- Joins one finger to the palm frame and forms the lower half of its first hinge.
- Datum: seat on the frame, z up the finger, x along the hinge, palm toward -y.
- Frame: 4 mm pilot hole on the axis, M2 screws from below at (±5.3, -3.3), and a 2 mm tendon sheath arriving at (0, -6) to be anchored here.
- Hinge pin: 2 mm, at z = 15, fixed in this part.
- The finger's fork: inner faces at x = ±6.6, with 3.2 mm bushes standing 0.6 mm further in; ends sweeping 9.1 mm round the pin, with a flat heel behind, 9.35 mm below it when straight; central slot 6 mm wide, its floor 8.52 mm from the pin. That floor must stop the finger at 0 and 90 degrees.
- Also on the pin's axis: a pulley of 7.5 mm radius, 1.7 mm wide, in the middle; a return spring, mean coil 12.4 mm, wire 0.75 mm, at +x, its lower leg hooked into this part at y = 6.2, 5.9 mm below the pin, and reaching to x = -1.4; a 7 x 3 x 1 ring magnet at -x.
- A 1 mm lead passes at x = -3.6, behind.
- Loads: tendon 120 N; 20 N backward, 98 mm beyond the pin.
- 20 a year.

Pulley, spring and magnet must share 13.2 mm between the fork's faces. I put a 5.4 mm tongue in the middle and split it with a 1.8 mm slot for the pulley. A 10.4 mm boss on one flank carries the spring and ends 0.2 mm from the fork, so no coil can slip off. A 2.98 mm nose on the other centres the magnet.

The tongue's back corner is square and meets the slot's floor at 0 degrees. Its palm side is round, so the finger can swing until the same floor lands on it at 90.

The flange is 5.5 mm thick. Its top lies 9.5 mm below the pin, 0.4 mm clear of the fork's sweep and 0.15 mm clear of its heel, and both M2 threads run right through it. The sheath sits in a 2.1 mm seat, 4 mm deep, and the tendon goes on through 1.4 mm.

7075-T6 keeps these thin walls strong. Flange and pilot are turned, then the tongue is milled from both sides.

CAD program (build123d, mm):

```python
"""Finger base."""

import math
from collections import namedtuple
from build123d import *

Bore = namedtuple("Bore", "at along d depth kind through sink", defaults=("drill", False, 0))
Hinge = namedtuple("Hinge", "name lower_d upper_d shoulder cheek floor axle_l tendon_r wire coil_d arbor_d preload magnet_d magnet_sunk slot_fall lead_bow")
UP = (Align.CENTER, Align.CENTER, Align.MIN)
PLUS_X = (1, 0, 0)
MINUS_X = (-1, 0, 0)
PLUS_Z = (0, 0, 1)
PITCH = {2: 0.4, 2.5: 0.45, 3: 0.5, 4: 0.7, 5.5: 0.5, 9: 0.5}
EDGE = 0.3  # lead-in chamfer
BOND = 0.02
REAMED, REAMER_ROOM = 0.2, 0.6  # what a reamer takes, and how far the drill goes beyond it
BASE_D = 17
PROXIMAL_D = 16
BASE_L = 15
BASE_HINGE = Hinge("base", BASE_D, PROXIMAL_D, 9.5, 6.6, 6.8, 16, 7, 0.75, 12.4, 10.4, 115, 7, 0, 0, 8)
TONGUE_W, TONGUE_DROP, TONGUE_SLOT_W = 5.4, 0.55, 6
AXLE_D = 2
BUSH_NOSE = 0.6
FINE_EDGE = 0.15
RING_BORE, RING_T, RING_RECESS_D = 3, 1, 6.2
NOSE_D, END_PLAY = RING_BORE - BOND, 0.1
PULLEY_SLOT_W = 1.8
PULLEY_ROOM = 0.75
COIL_ROOM = 1.2
SPRING_BED = 1.6
BOSS_GAP, BUSH_RECESS_D = 0.2, 3.5  # the spring's boss ends this near the cheek, so that no coil can slip off it, and is recessed for the bush
HOOK_DROP = 5.9
HOOK_L = 3
HOOK_HOLE = 1.3
LEG_HOLE = 1.6
TENDON_HOLE = 1.4
SHEATH_SEAT_D = 2.1
SHEATH_Y = -6
LEAD_GROOVE_W, LEAD_GROOVE_Y = 1.2, 3.2
LEAD_X = -(TONGUE_SLOT_W + LEAD_GROOVE_W) / 2
FLANGE_T = BASE_L - BASE_HINGE.shoulder
PILOT_D, PILOT_L, BASE_SCREWS = 4, 1.5, [(-5.3, -3.3), (5.3, -3.3)]


def facing(at, direction):
    return Plane(at, z_dir=direction).location


def half_section(*corners):
    """A turned piece's outline, as (radius, z)."""
    with BuildSketch(Plane.XZ) as section:
        Polygon(*corners, align=None)
    return section.sketch


def plain_shaft(d, z0, z1):
    return [(0, z0), (d / 2 - EDGE, z0), (d / 2, z0 + EDGE), (d / 2, z1 - EDGE), (d / 2 - EDGE, z1), (0, z1)]


def outline(plane, corners, radius=0):
    turning = sum(a[0] * b[1] - b[0] * a[1] for a, b in zip(corners, [*corners[1:], corners[0]]))
    with BuildSketch(plane) as shape:
        Polygon(*corners[::1 if turning > 0 else -1], align=None)
        if radius:
            fillet(shape.vertices(), radius)
    return shape.sketch


def block(x, y, z, mode=Mode.ADD):
    with Locations((min(x), min(y), min(z))):
        Box(*(abs(b - a) for a, b in (x, y, z)), align=Align.MIN, mode=mode)


def boss(at, along, d, length, mode=Mode.ADD):
    with Locations(facing(at, along)):
        Cylinder(d / 2, length, align=UP, mode=mode)


def drill(bores):
    for b in bores:
        boss(b.at, b.along, b.d, b.depth, Mode.SUBTRACT)
        if b.kind == "tap" and not b.through:
            boss(b.at, b.along, b.d - PITCH[b.d], b.depth + 2 * PITCH[b.d], Mode.SUBTRACT)
        if b.kind == "ream" and not b.through:
            r, deep = round(b.d - REAMED, 1) / 2, b.depth + REAMER_ROOM
            add(facing(b.at, b.along) * Solid.revolve(half_section((0, 0), (r, 0), (r, deep), (0, deep + 0.6 * r)).face(), 360, Axis.Z), mode=Mode.SUBTRACT)
        if b.sink:
            with Locations(facing(b.at, b.along)):
                Cone(b.sink / 2, b.d / 2, (b.sink - b.d) / 2, align=UP, mode=Mode.SUBTRACT)


def tongue_end(hinge, z):
    """What is cut away round the tongue's end, seen along the hinge. Its square back corner meets the slot's floor: the stop of the straight digit."""
    r, centre = hinge.lower_d / 2, z - TONGUE_DROP
    rim = r + 0.05
    with BuildSketch(Plane.YZ) as waste:
        with Locations((0, centre)):
            Rectangle(4 * r, 2 * r, align=(Align.CENTER, Align.MIN))
            Circle(rim, mode=Mode.SUBTRACT)
        Polygon((0, centre), (rim, centre), (rim, z + r), (r / 2, z + r), (0, centre + rim), align=None, mode=Mode.SUBTRACT)
    return waste.sketch


def tongue_reach(hinge):
    """Its nose and the recess in its boss end here, between the bushes."""
    return hinge.cheek - BUSH_NOSE - END_PLAY / 2


def boss_end(hinge):
    return hinge.cheek - BOSS_GAP


def bush_recess(hinge, z):
    return Bore((boss_end(hinge), 0, z), MINUS_X, BUSH_RECESS_D, boss_end(hinge) - tongue_reach(hinge), "flat")


def axle_bore(hinge, z):
    reach = tongue_reach(hinge)
    return Bore((-reach, 0, z), PLUS_X, AXLE_D + BOND, 2 * reach, "ream", True, AXLE_D + BOND + 2 * FINE_EDGE)


def magnet_seat(hinge, z):
    """Round the nose, on the tongue's flank: magnet_sunk is 0 here."""
    return facing((hinge.magnet_sunk - TONGUE_W / 2, 0, z), MINUS_X)


def pulley_floor(hinge, z):
    """The floor of the pulley's slot, from the palm side to the back. It is level here, as slot_fall is 0."""
    d, floor = hinge.lower_d, z - hinge.tendon_r - PULLEY_ROOM
    return [(-d, floor - d * math.tan(math.radians(hinge.slot_fall))), (0, floor), (d, floor)]


def spring_bed(hinge, z):
    """The recess that the boss stands in, with a channel for the spring's lower leg."""
    with BuildSketch(Plane.YZ.offset(SPRING_BED)) as bed:
        with Locations((hinge.coil_d / 2, z - HOOK_DROP / 2)):
            SlotCenterToCenter(HOOK_DROP, LEG_HOLE, rotation=90)
        with Locations((0, z)):
            Circle((hinge.coil_d + hinge.wire + COIL_ROOM) / 2)
    return bed.sketch


def hook_hole(hinge, z):
    return Bore((SPRING_BED, hinge.coil_d / 2, z - HOOK_DROP + FINE_EDGE / 2), MINUS_X, HOOK_HOLE, HOOK_L + EDGE, "flat")


def cut_tongue(hinge, z):
    """The lower half of a hinge: a split tongue, with a boss for the spring on one flank and a nose on the other."""
    d, reach = hinge.lower_d, tongue_reach(hinge)
    extrude(tongue_end(hinge, z), d, both=True, mode=Mode.SUBTRACT)
    for side in (-1, 1):
        block((side * TONGUE_W / 2, side * d), (-d, d), (z - hinge.shoulder, z + d), Mode.SUBTRACT)
    extrude(spring_bed(hinge, z), TONGUE_W, mode=Mode.SUBTRACT)
    arbor = half_section((0, SPRING_BED), (hinge.arbor_d / 2, SPRING_BED), *plain_shaft(hinge.arbor_d, 0, boss_end(hinge))[3:])
    add(facing((0, 0, z), PLUS_X) * Solid.revolve(arbor.face(), 360, Axis.Z))
    with Locations(magnet_seat(hinge, z)):
        Cylinder(RING_RECESS_D / 2, RING_T, align=UP, mode=Mode.SUBTRACT)
    boss((0, 0, z), MINUS_X, NOSE_D, reach)
    extrude(outline(Plane.YZ, [*pulley_floor(hinge, z), (d, z + d), (-d, z + d)]), PULLEY_SLOT_W / 2, both=True, mode=Mode.SUBTRACT)
    drill([bush_recess(hinge, z), axle_bore(hinge, z), hook_hole(hinge, z)])


def cut_lead_groove(top):
    """Open to the back, so that a lead is laid in with its plug on; it is bedded there in silicone."""
    block((LEAD_X - LEAD_GROOVE_W / 2, LEAD_X + LEAD_GROOVE_W / 2), (LEAD_GROOVE_Y, BASE_D), (0, top), Mode.SUBTRACT)


BASE_BORES = [
    Bore((0, SHEATH_Y, 0), PLUS_Z, SHEATH_SEAT_D, 4, "flat"),
    Bore((0, SHEATH_Y, 0), PLUS_Z, TENDON_HOLE, BASE_L - BASE_HINGE.tendon_r - PULLEY_ROOM, through=True),
    *[Bore((x, y, 0), PLUS_Z, 2, FLANGE_T, "tap", True) for x, y in BASE_SCREWS]]
BASE_PROFILE = [(0, -PILOT_L), (PILOT_D / 2 - EDGE, -PILOT_L), ((PILOT_D - BOND) / 2, EDGE - PILOT_L), ((PILOT_D - BOND) / 2, 0),
                (BASE_D / 2 - EDGE, 0), (BASE_D / 2, EDGE), (BASE_D / 2, BASE_L + BASE_D / 2), (0, BASE_L + BASE_D / 2)]

with BuildPart() as base:
    revolve(half_section(*BASE_PROFILE), Axis.Z)
    cut_tongue(BASE_HINGE, BASE_L)
    cut_lead_groove(FLANGE_T)
    drill(BASE_BORES)

result = base.part
```
